Until a conduit hub is fitted, each of two 100 mm openings in the roof of an outdoor meter cabinet must be closed against rain and against anyone without access to the sealed space below, which makes 6,000 closures a year. Heights count from the roof's flat top, and plan sizes from the opening's middle: the opening's rim is raised to 3 mm within a 110 mm circle, and four open M6 holes lie at the corners of a 102 mm square. A foam gasket under the closure's edge is squeezed to 2.7 mm, a strap from below stops the closure's middle at 8.2 mm, and an M6 carriage bolt with a 6 mm square neck, on a nylon washer, draws the two together by a nut inside.

The closure has to cover the hub's screw holes as well as the opening, so it is a square of 127 mm with 16 mm corners. The holes' outer edges lie 75 mm from the middle along the diagonal, and the plate's corners reach 83 mm.

A flat plate would strike the 3 mm rim before the gasket was down to 2.7 mm. I therefore press a shallow pan: the middle is raised 5.5 mm, which puts its underside on the strap at 8.2 mm, and the brim stays flat for the gasket. The raised middle also sends rain outward.

A 6.5 mm square hole holds the bolt's neck while the nut is turned from inside. Outside only a smooth bolt head shows, which gives a tool no hold.

At 6,000 a year a press tool is worthwhile. The plate is 1.5 mm galvanised steel, blanked, drawn, trimmed, pierced and powder coated.

The part in CadQuery (millimetres):

```python
"""Hub plate. Shows only the smooth head of its bolt. With the nut slackened, inside the sealed pull section, it tilts out with its strap on the bolt.

z = 0 is the underside of the brim, 2.7 above the roof's flat top.
"""

from math import radians, tan
import cadquery as cq

SHEET = 1.5  # 16 gauge
BEND = 2 * SHEET  # inside radius of the pan's bends; outside they have 3 * SHEET
HUB_PLATE, HUB_PLATE_R, HUB_PLATE_H, HUB_PLATE_TOP, HUB_PLATE_SLOPE = 127, 16, 5.5, 110, 30
HUB_SQUARE = 6.5


def pad(size, r):
    """Square about its middle, with rounded corners."""
    return cq.Sketch().rect(size, size).vertices().fillet(r)


def pan(z, inset, crown, root):
    """Brim with its top at z, and the sloping raised middle on it."""
    spread = HUB_PLATE_H * tan(radians(HUB_PLATE_SLOPE))
    foot = HUB_PLATE_TOP + 2 * (spread - inset)
    reach = foot / 2 + 1
    brim = cq.Workplane("XY", origin=(0, 0, z - SHEET)).placeSketch(pad(HUB_PLATE, HUB_PLATE_R)).extrude(SHEET)
    middle = (
        cq.Workplane("XY", origin=(0, 0, z))
        .placeSketch(pad(foot, HUB_PLATE_R - (HUB_PLATE - foot) / 2))
        .extrude(HUB_PLATE_H, taper=HUB_PLATE_SLOPE)
    )
    return (
        brim.union(middle)
        .faces(">Z")
        .edges()
        .fillet(crown)
        .edges(cq.selectors.BoxSelector((-reach, -reach, z - 0.1), (reach, reach, z + 0.1), boundingbox=True))
        .fillet(root)
    )


thinner = SHEET * tan(radians(45 - HUB_PLATE_SLOPE / 2))
plate = pan(SHEET, 0, 3 * SHEET, BEND).cut(pan(0, thinner, BEND, 3 * SHEET))

square = cq.Workplane("XY", origin=(0, 0, HUB_PLATE_H)).rect(HUB_SQUARE, HUB_SQUARE).extrude(SHEET)

result = plate.cut(square)
```
